- Holds the inner ring of a forearm's roll bearing on its hub, and centres the forearm on the joint.
- Datum: the ring's front face, z = 0; mm.
- Hub: 20 across, standing 1.8 out of the ring.
- Inner ring: 20 bore, 25.3 outside. Round it, to z 3, stands a fixed nut with a 26.5 bore.
- Forearm: its flat end sits at z 4.5, with a hole 8.2 across and 2.3 deep.
- Four M3 screws on a 14 circle come from the forearm, and run on through the hub into the motor's horn.
- Loads: 6.5 N m of bending, 4.4 N m of twist.
- It must come apart again for service.
- 400 a year.

The screws already pass through, so they can do the clamping, and the cap only has to send their force to the right place. Its rim bears on the bearing's ring, while 0.2 mm stays open between cap and hub. Tightening therefore always presses on the ring.

The rim is 23 mm outside, which keeps it on the inner ring and 1.75 mm clear of the fixed nut. Its 20.04 mm bore slides over the hub and comes off by hand.

The web between hub and forearm is 2.5 mm thick, with four 3.2 mm holes. A pilot, 8 mm across and 2 mm long, centres the forearm.

Everything is round, so it is turned from 6061 aluminium: outside and bore first, then the pilot in a collet, and the holes last. Twist puts 4,400 / (4 x 7) = 157 N across each screw.

The part in CadQuery (millimetres):

```python
"""Roll cap. Clamps the bearing's inner ring on the hub, and centres the forearm.

z = 0 is the front face of the motor's case here; the ring's front face, the brief's datum, is at z = 9.5.
"""

import cadquery as cq

CLOSE = {2: 2.2, 3: 3.2}
GAP = 0.3  # chamfer at the bore's mouth
LEAD_IN = 0.5
HORN_CIRCLE, HORN_COUNT = 14, 4
ROLL_BORE = 20
ROLL_W = 5
SEAT_STEP = 4.5
ROLL_FLANGE, ROLL_FACE, ROLL_PILOT, ROLL_CAP = 23, 14, (8, 2), 2.5
ROLL_CLAMP, CAP_BORE = SEAT_STEP + ROLL_W, ROLL_BORE + 0.04  # where ring nut and cap bear on the rings

floor, bore, flange, (pilot, long) = ROLL_FACE - ROLL_CAP, CAP_BORE / 2, ROLL_FLANGE / 2, ROLL_PILOT

cap = (
    cq.Workplane("XZ")
    .polyline([
        (0, floor), (bore, floor), (bore, ROLL_CLAMP + GAP), (bore + GAP, ROLL_CLAMP),
        (flange, ROLL_CLAMP), (flange, ROLL_FACE), (pilot / 2, ROLL_FACE),
        (pilot / 2, ROLL_FACE + long - LEAD_IN), (pilot / 2 - LEAD_IN, ROLL_FACE + long),
        (0, ROLL_FACE + long),
    ])
    .close()
    .revolve(360, (0, 0, 0), (0, 1, 0))
    .copyWorkplane(cq.Workplane("XY", origin=(0, 0, ROLL_FACE)))
    .polarArray(HORN_CIRCLE / 2, 180 / HORN_COUNT, 360, HORN_COUNT)
    .hole(CLOSE[3])
)

result = cap
```
